A robot's claw hangs on the disc of its roll servo, and this part lies between the two. Datum: the disc's face, on the roll axis.
- The disc is 20 mm across, with four M3 threads on a 14 mm circle. Its centre screw has a head 5.7 mm across that stands 0.45 mm proud.
- The claw ends in a flat tongue 2.44 mm thick, within 0.02, and 19 mm wide at its end. It is centred on the axis and 8.3 mm long, with two M3 holes 10 mm apart, 4.5 mm from its end.
- The claw must not rock. It comes off for repair with a hex key and a spanner; screw heads are 5.7 mm across.
- Roll torque reaches 1.08 N m at stall.
- Length adds to the load on the arm, so keep it short.
- 2,000 a year.

The tongue has to be held on the roll axis without rocking, so I grip it from both sides in a fork. A round flange with two tabs is awkward in sheet and wasteful from bar. At 2,000 a year I die-cast it in A380, drawn along the roll axis with draft on the tabs' sides, the flange's edge and the openings. The tabs' flat outer faces, 8 mm long in the draw, would drag in the die without draft, so the casting has 2° on each of them: 8.5 mm over both tabs at their tips and 9.06 mm at the flange. They are then milled back to 8 mm along with the slot, which leaves the screws flat seats. The 0.25 mm to come off each side at the tips is enough to clean the whole face, and the cut runs right down to the flange, where the disc screws' heads need the room. The program draws the milled part.

The flange is 20 mm across and 2 mm thick. The tabs are 8 mm long and 8 mm over both, with a 2.5 mm slot. Only the mouth of the slot is cored; it is then milled within 0.02 mm, so 0.02 to 0.10 mm lies between slot and tongue. Two screws through the tabs close that gap and clamp.

The disc screws go above and below the tabs, 7 mm from the axis, where their heads pass the tabs by 0.15 mm. At stall they carry 1.08 / 0.014 = 77 N each. A recess 0.6 mm deep clears the disc's centre screw.

The part in build123d (millimetres):

```python
"""Claw mount. A fork that takes the claw's tongue between its tabs."""

from math import radians, tan
from build123d import *

BOLT_R = 7
M3_CLEAR = 3.2
DISC_D = 20
PALM_ROOT = -24  # the end of the claw's tongue, in the claw's own frame, as is MOUNT_HOLE_X
DRAFT, EDGE_DRAFT, CORE_DRAFT = 2, 3.5, 7  # of the tabs' sides, the flange's edge and the openings
MOUNT_T, MOUNT_TAB_L, MOUNT_TAB_W = 2, 8, 17
MOUNT_H = 8  # over both tabs, milled; the casting has 2 degrees a side here, 8.5 at the tips and 9.06 at the flange
MOUNT_SLOT = 2.5
MOUNT_HOLE_X, MOUNT_HOLE_Y = -19.5, 5
MOUNT_RECESS_D, MOUNT_RECESS = 6.5, 0.6  # clears the disc's centre screw
LOW = (Align.CENTER, Align.CENTER, Align.MIN)


def ring(x=0, y=0):
    """The four screw places of a pattern."""
    return [(x + BOLT_R, y), (x, y + BOLT_R), (x - BOLT_R, y), (x, y - BOLT_R)]


MOUNT_HOLES = [(MOUNT_HOLE_X, s * MOUNT_HOLE_Y) for s in (1, -1)]
MOUNT_TAB_HOLES = [(x - PALM_ROOT + MOUNT_T, y, M3_CLEAR) for x, y in MOUNT_HOLES]
PAIR_Y = ring()[1::2]


def circles(holes):
    with BuildSketch() as sketch:
        for x, y, d in holes:
            with Locations((x, y)):
                Circle(d / 2)
    return sketch.sketch


def mount_tab():
    with BuildSketch() as sketch:
        with Locations((MOUNT_T + MOUNT_TAB_L / 2, 0)):
            Trapezoid(MOUNT_TAB_W, MOUNT_TAB_L, 90 - DRAFT, rotation=-90)
        fillet(sketch.vertices().group_by(Axis.X)[-1], 3)
    return sketch.sketch


def mount_flange():
    """The origin is on the roll axis, in the face that lies on the disc."""
    with BuildPart() as flange:
        with BuildSketch(Plane.YZ):
            Circle(DISC_D / 2)
        extrude(amount=MOUNT_T, taper=EDGE_DRAFT)
        extrude(Plane.YZ * circles([(0, 0, MOUNT_RECESS_D)]), MOUNT_RECESS, taper=2 * CORE_DRAFT, mode=Mode.SUBTRACT)
        with Locations(*[Plane.YZ * Pos(y, z) for y, z in PAIR_Y]):
            Cone(M3_CLEAR / 2, M3_CLEAR / 2 + MOUNT_T * tan(radians(CORE_DRAFT)), MOUNT_T, align=LOW, mode=Mode.SUBTRACT)
    return flange.part


with BuildPart() as mount:
    extrude(mount_tab(), MOUNT_H / 2, both=True)
    extrude(mount_tab(), MOUNT_SLOT / 2, both=True, mode=Mode.SUBTRACT)
    add(mount_flange())
    extrude(circles(MOUNT_TAB_HOLES), MOUNT_H / 2, both=True, mode=Mode.SUBTRACT)

result = mount.part
```
